Staff read and switch a 400 V board with its doors open. One piece must keep their fingers off the main breaker's terminals and bars.

x and y from the breaker's centre, z out from the rear wall:
- Breaker case front at z = 143, with two M5 threads at x = ±85. Its nose, 120 x 110 mm, must stay accessible.
- Live bars reach x = ±130; current transformers reach x = ±143 and y = 230.
- The mounting panel's face is at z = 40 up to y = 138; above that lies the wall, z = 0. On the wall, a 10 mm thick insulating plate round the bars covers x = -190 to 290 and y = 149 to 219.
- Below, a guard ends at y = -182. Above, a bracket starts at y = 288. A neutral bar passes at x = 170.
- Wires leave to the right at y = -35 and 228, z = 71.
- No 12 mm finger may enter. Terminals should be visible. Flame-retardant.
- 120 a year.

Clear flame-retardant polycarbonate, 3 mm thick, insulates and lets staff see the bolts. It is cut flat and bent hot over a form, which needs no mould.

The face lies directly on the breaker case, and two M5 screws hold it there. A 123 x 113 mm window passes the nose with 1.5 mm all round. The sides stand 297 mm apart over their outsides, clear of the current transformers by 2.5 mm and of the neutral bar by 21.5 mm.

Each edge follows what lies behind it. The sides stop 1 mm off the panel and, above the panel, 11 mm off the wall, which clears the insulating plate by 1 mm. The top runs back to 1 mm from the wall. The lower edge stands 1 mm above the guard. None of these gaps passes a 12 mm finger.

Two slots in the right side, 11.5 mm wide and open toward the rear, let the cover slip over wires that are already connected.

The upper slot is narrowed to 6 mm over the first 10 mm from its rear edge. Its mouth meets the 11 mm gap along the wall, and at the full 11.5 mm a finger of up to 14 mm would enter there. At 6 mm nothing over 11.8 mm passes, and the wires, about 4 mm thick, still slip in one behind the other. Round shoulders lead them out again when the cover comes off.

CAD program (OpenSCAD, mm):

```openscad
// Incomer cover. x runs from the breaker's centre and z out from the rear wall;
// y is the height over the ground, with the breaker's centre at 1200.

$fn = 96;

BASE_W = 46;
SKID_Z = 250;
TANK_H = 980;
TANK_FLOOR_T = 6;
RIM_T = 8;
LID_T = 10;
TANK_Z = SKID_Z + BASE_W + TANK_FLOOR_T;
LID_Z = TANK_Z + TANK_H + RIM_T;
LID_TOP = LID_Z + LID_T;
SEAT_T = 3;
CAP_H = 18;
LV_BUSH_H = 66;
LV_TERMINAL = LID_TOP + SEAT_T + LV_BUSH_H + CAP_H;
BAR_T = 6;
PANEL_TOP = 1338;
PANEL_Z = 40;
MAIN_Y = 1200;
MAIN_CASE = [210, 184, 103];
MAIN_NOSE = [120, 110, 10];
MAIN_SCREWS = [[-85, 0], [85, 0]];
FINGER_GAP = 11;  // keeps out a finger of 12
MOUTH_W = 6;  // of the upper wire slot: where it meets the gap along the wall, 11.8 passes
MOUTH_Z = 26;  // centre of the round shoulders in which that mouth ends
COVER_HALF = 147;
INCOMER_COVER_TOP = 1460;
GUARD_T = 3;
GUARD_Y = [632, 1018];
INLET_Y = LV_TERMINAL - BAR_T / 2;
// where the wires leave the incomer's cover
CT_LANE = INLET_Y + 44;
TRIP_Y = 1165;
LEAD_Z = 71;
CLEAR_5 = 5.5;  // clearance hole for an M5 screw
SIDES = [-1, 1];

COVER_FACE = PANEL_Z + MAIN_CASE[2] + GUARD_T / 2;
COVER_LOW = GUARD_Y[1] + 1;
COVER_FLAT = COVER_HALF - 1.5 * GUARD_T;

// The section of a strip folded once, its middle lines meeting at the origin:
// one leg runs to -x, the other to -y. The inside radius is one thickness.
module strip(leg_x, leg_y, thick) {
    steps = $fn / 4;
    centre = [-1.5 * thick, -1.5 * thick];
    polygon(concat(
        [[-leg_x, thick / 2]],
        [for (i = [0 : steps]) let (a = 90 - 90 * i / steps)
            centre + 2 * thick * [cos(a), sin(a)]],
        [[thick / 2, -leg_y], [-thick / 2, -leg_y]],
        [for (i = [0 : steps]) let (a = 90 * i / steps)
            centre + thick * [cos(a), sin(a)]],
        [[-leg_x, -thick / 2]]
    ));
}

module window(width, height, radius = 2, reach = 25) {
    linear_extrude(2 * reach, center = true)
        offset(r = radius)
            square([width - 2 * radius, height - 2 * radius], center = true);
}

// Lies over a main breaker and its bars, and ends 1 mm above the guard. Its sides reach
// back to 1 mm from the panel and, above that, to 11 mm from the rear wall; its top
// reaches to 1 mm from that wall.
module breaker_cover(span, sides, top) {
    high = top - 1.5 * GUARD_T;
    difference() {
        union() {
            translate([(span[0] + span[1]) / 2, top, COVER_FACE])
                rotate([90, 0, 90])
                    linear_extrude(abs(span[1] - span[0]), center = true)
                        strip(top - COVER_LOW, COVER_FACE - 1, GUARD_T);
            for (s = sides)
                mirror([1 - s, 0, 0]) {
                    translate([COVER_HALF, (COVER_LOW + high) / 2, COVER_FACE])
                        rotate([90, 0, 0])
                            linear_extrude(high - COVER_LOW, center = true)
                                strip(COVER_HALF, COVER_FACE - PANEL_Z - 1, GUARD_T);
                    translate([COVER_HALF - GUARD_T / 2, PANEL_TOP + 2, FINGER_GAP])
                        cube([GUARD_T, high - PANEL_TOP - 2, 2 * PANEL_Z]);
                }
        }
        translate([0, MAIN_Y, COVER_FACE])
            window(MAIN_NOSE[0] + 3, MAIN_NOSE[1] + 3);
        for (p = MAIN_SCREWS)
            translate([p[0], MAIN_Y + p[1], COVER_FACE])
                cylinder(d = CLEAR_5, h = 4 * GUARD_T, center = true);
    }
}

difference() {
    breaker_cover([-COVER_FLAT, COVER_FLAT], SIDES, INCOMER_COVER_TOP);
    // for the wires of the shunt trip and the current transformers
    for (slot = [[TRIP_Y, 0], [CT_LANE, MOUTH_Z]])
        translate([COVER_HALF, slot[0], 0])
            rotate([90, 0, 90])
                linear_extrude(2 * GUARD_T, center = true) {
                    hull()
                        for (z = [slot[1], LEAD_Z + 3])
                            translate([0, z])
                                circle(d = FINGER_GAP + 0.5);
                    translate([-MOUTH_W / 2, 0])
                        square([MOUTH_W, LEAD_Z]);
                }
}
```
